Where cables cross a robot's joints they must be held still, or they chafe. A split rubber cushion lies round the bundle; this part presses it onto the casting.

- Needed: 1,200 a year, four in each of 300 arms.
- Cushion: 28 wide, 28 high when free, 12 long. It should be squeezed by about 1 mm in height.
- Casting: a flat seat with two M4 threads, 46 apart, one on each side of the cushion.
- Room: 32 mm above the seat at the tightest place, and 60 mm across.
- The cables are already in place when the part is fitted, so it must go on from above.
- Inside a closed arm, with some damp.
- Edges must not cut the cables.

A saddle goes over cables that already lie in place, and two screws hold it. It is a strip of 1.5 mm DC01 steel, laser cut and bent four times, then zinc plated against damp. At 1,200 a year this needs no tool of its own.

Inside, the saddle is 28 mm wide and 27 high, so tightening the feet onto the seat squeezes the cushion by exactly 1 mm, however hard the screws are turned. Over the top it is 28.5 mm high, below the 32 mm limit.

The feet reach 12 mm out on each side, 55 mm overall, with 4.5 mm holes 46 mm apart. An M4 head there stays 2.5 mm clear of the bend. The strip is 12 mm wide, as long as the cushion, so the rubber and not the steel's edge touches the cables.

The part in build123d (millimetres):

```python
"""Harness clamp. A saddle; the harness runs along X."""

from typing import NamedTuple
from build123d import *

CLEAR = {3: 3.4, 4: 4.5, 5: 5.5, 6: 6.6, 8: 9, 10: 11}


def near(z): return Plane((0, 0, z), (1, 0, 0), (0, 0, 1))  # X, Y


def front(x): return Plane((x, 0, 0), (0, 1, 0), (1, 0, 0))  # Y, Z


def rod(d, z0, z1, at=(0, 0), plane=Plane.XY):
    return Solid.make_cylinder(d / 2, z1 - z0, Plane(plane.from_local_coords((*at, z0)), plane.x_dir, plane.z_dir))


class Holes(NamedTuple):
    face: Plane
    at: list
    d: float  # diameter, or size of thread
    depth: float


def drilled(*sets):
    add([rod(h.d, -h.depth, 0.5, p, h.face) for h in sets for p in h.at], mode=Mode.SUBTRACT)


CLAMP_THICK, CLAMP_WIDE, CLAMP_IN, CLAMP_HIGH, CLAMP_FOOT, CLAMP_BEND = 1.5, 12, 28, 27, 12, 1.5
CLAMP_HOLES = [(0, s * 23) for s in (1, -1)]

t, r, leg, toe = CLAMP_THICK, CLAMP_BEND, CLAMP_IN / 2, CLAMP_IN / 2 + CLAMP_THICK + CLAMP_FOOT
with BuildPart() as clamp:
    with BuildSketch(front(0)) as hat:
        with BuildLine():
            FilletPolyline((toe, 0), (leg, 0), (leg, CLAMP_HIGH), (-leg, CLAMP_HIGH), (-leg, 0), (-toe, 0), radius=(r + t, r, r, r + t))
            FilletPolyline((toe, t), (leg + t, t), (leg + t, CLAMP_HIGH + t), (-leg - t, CLAMP_HIGH + t), (-leg - t, t), (-toe, t), radius=(r, r + t, r + t, r))
            Line((toe, 0), (toe, t))
            Line((-toe, 0), (-toe, t))
        make_face()
    extrude(amount=CLAMP_WIDE / 2, both=True)
    drilled(Holes(near(t), CLAMP_HOLES, CLEAR[4], t))

result = clamp.part
```
